The switching mechanism of a circuit breaker needs one carrier. Positions (x, z) are in mm from the breaker's middle, toward the load end, and from its panel.

- Stands on the case floor at z 5, between ribs 23.3 apart; M3 screws from below at x -2.5 and 12.
- Handle yoke, straddling the carrier: axis (8.5, 23). The toggle links sweep across this axis inside.
- Four 2.5 pins across: (-6, 33.8), (-8.1, 42.6), (26, 42.5) for a latch that bites 0.95 on the trip bar, (24.6, 49).
- Crossbar, 10 diameter, at (15, 15), running clear. Trip bar, 5 diameter, borne at (32, 34.5), with rest feet below it at x 36 to 38. Both have wider parts inside and outside the carrier.
- The yoke's 3 mm pins stop at (-4.8, 50.3) and (15.8, 50.9).
- Springs load the yoke's axis with 157 N.
- 10,000 operations; 200,000 a year.

Latch and trip bar must keep their distance to a fraction of a millimetre, so one piece carries both. It is a U of 1.52 mm DC01 steel, 23 mm wide, formed in a progressive die and zinc plated. The pin holes are reamed in line, 0.03 mm under the pins' size for a press fit.

A shaft through the yoke's axis would block the toggle links. Instead, each cheek has a hollow trunnion drawn outward, 4.72 mm in diameter and 1.3 mm high. It carries 157 / 2 = 79 N.

Both bars are wider on either side of the cheeks and could not be threaded through closed holes. Their slots therefore open toward the load end, and the frame slides over them. The crossbar's slot is 10.8 mm and only clears it; the trip bar's is 5.1 mm and bears it. The lower jaw runs on to x 38.6 as a rest for the trip bar's feet.

The notch on top stops the yoke's pins both ways. Drawn collars give the M3 screws 2.8 mm of thread.

The model, in CadQuery:

```python
"""Frame."""

from math import atan2, cos, degrees, radians, sin
import cadquery as cq

WIDTH = 75
FLOOR = 5
PLATE_T = 1.52
YOKE_AT, CRADLE_AT, CROSSBAR_AT = cq.Vector(8.5, 23), cq.Vector(-6, 33.8), cq.Vector(15, 15)
LATCH_AT = cq.Vector(26, 42.5)
TRIP_BAR_AT = cq.Vector(32, 34.5)
HANDLE_ON = 26
HANDLE_RESET = -1.7
CRADLE_TRIPPED = 18.5
CRADLE_BACK = 51.5
CRADLE_PAD = cq.Vector(7.6, 3.7)  # along and off the cradle's back, where it meets its stop pin
ANCHOR_R = 30.4
RESET_PIN = cq.Vector(6.5, 28.1)
FRAME_W = 23
FRAME_X = (-7, 17.5)
FRAME_TOP = 52
FRAME_SCREWS = (-2.5, 12)
TRUNNION_BORE = 3.2
BEND_R = 1
PIN = 2.5
PIVOT = 3
PLAY = 0.1
GRIP = 0.03
CROSSBAR_D = 10
TRIP_BAR_D = 5
LATCH_STOP_R = 6.6
LATCH_STOP_LEAN = 12
M3 = 3
COLLAR = 1.3


def turned(point, angle):
    p, a = cq.Vector(point), radians(angle)
    return cq.Vector(p.x * cos(a) - p.y * sin(a), p.x * sin(a) + p.y * cos(a))


def polar(radius, angle):
    return turned((radius, 0), angle)


def heading(start, end):
    return degrees(atan2((end - start).y, (end - start).x))


RESET_END = YOKE_AT + turned(RESET_PIN, HANDLE_RESET)
TRUNNION = TRUNNION_BORE + PLATE_T
CRADLE_STOP_AT = CRADLE_AT + turned(CRADLE_PAD + cq.Vector(0, PIN / 2), CRADLE_BACK + CRADLE_TRIPPED)
LATCH_STOP_AT = LATCH_AT + polar(LATCH_STOP_R, 90 + LATCH_STOP_LEAN)
FRAME_PINS = (CRADLE_AT, CRADLE_STOP_AT, LATCH_AT, LATCH_STOP_AT)


def side(y):
    """Workplane for side views, facing -y."""
    return cq.Workplane("XZ", origin=(0, y, 0))


def across(d, length, points):
    """Shafts or bores along y."""
    return side(length / 2).pushPoints(points).circle(d / 2).extrude(length)


def trough(width, floor, radius):
    """Long block with rounded lower edges."""
    return (
        cq.Workplane(origin=(0, 0, floor))
        .box(80, width, FRAME_TOP + 1 - FLOOR, centered=(True, True, False))
        .edges("|X and <Z")
        .fillet(radius)
    )


def collars(body, thickness, xs):
    """Drawn collars tapped M3, in sheet that lies on the floor"""
    plan = cq.Workplane(origin=(0, 0, FLOOR)).pushPoints([(x, 0) for x in xs])
    height = thickness + COLLAR
    return body.union(plan.circle((M3 + thickness) / 2).extrude(height)).cut(
        plan.circle(M3 / 2).extrude(height)
    )


reset = [RESET_END + turned((PIVOT / 2, z), heading(YOKE_AT, RESET_END) - 90) for z in (1.6, -2.4)]
on = [YOKE_AT + turned((-PIVOT / 2, ANCHOR_R + z), HANDLE_ON) for z in (-3.6, 1.2)]
left, right = FRAME_X

outline = (
    side(FRAME_W)
    .polyline([(left, 0), (right, 0), (right, 23), (27, 28.5), (38.6, 28.5), (38.6, 34), (34.2, 34), (34.2, 40),
               (29.6, 42), (29.6, FRAME_TOP), *reset, *on, (-11.2, 46), (-11.2, 31), (left, 24)])
    .close()
    .extrude(2 * FRAME_W)
    .edges("|Y")
    .fillet(0.8)
)
for at, d in ((CROSSBAR_AT, CROSSBAR_D + 0.8), (TRIP_BAR_AT, TRIP_BAR_D + PLAY)):
    slot = side(FRAME_W).pushPoints([at + cq.Vector(5, 0)]).slot2D(10 + d, d).extrude(2 * FRAME_W)
    outline = outline.cut(slot)
outline = outline.cut(across(PIN - GRIP, 2 * FRAME_W, FRAME_PINS))

frame = (
    trough(FRAME_W, FLOOR, BEND_R + PLATE_T)
    .cut(trough(FRAME_W - 2 * PLATE_T, FLOOR + PLATE_T, BEND_R))
    .intersect(outline)
)
frame = collars(frame, PLATE_T, FRAME_SCREWS)
for y in (FRAME_W / 2 + COLLAR, -FRAME_W / 2):  # drawn trunnions for the yoke
    frame = frame.union(side(y).pushPoints([YOKE_AT]).circle(TRUNNION / 2).extrude(COLLAR))
frame = frame.cut(across(TRUNNION_BORE, WIDTH, [YOKE_AT]))

result = frame
```
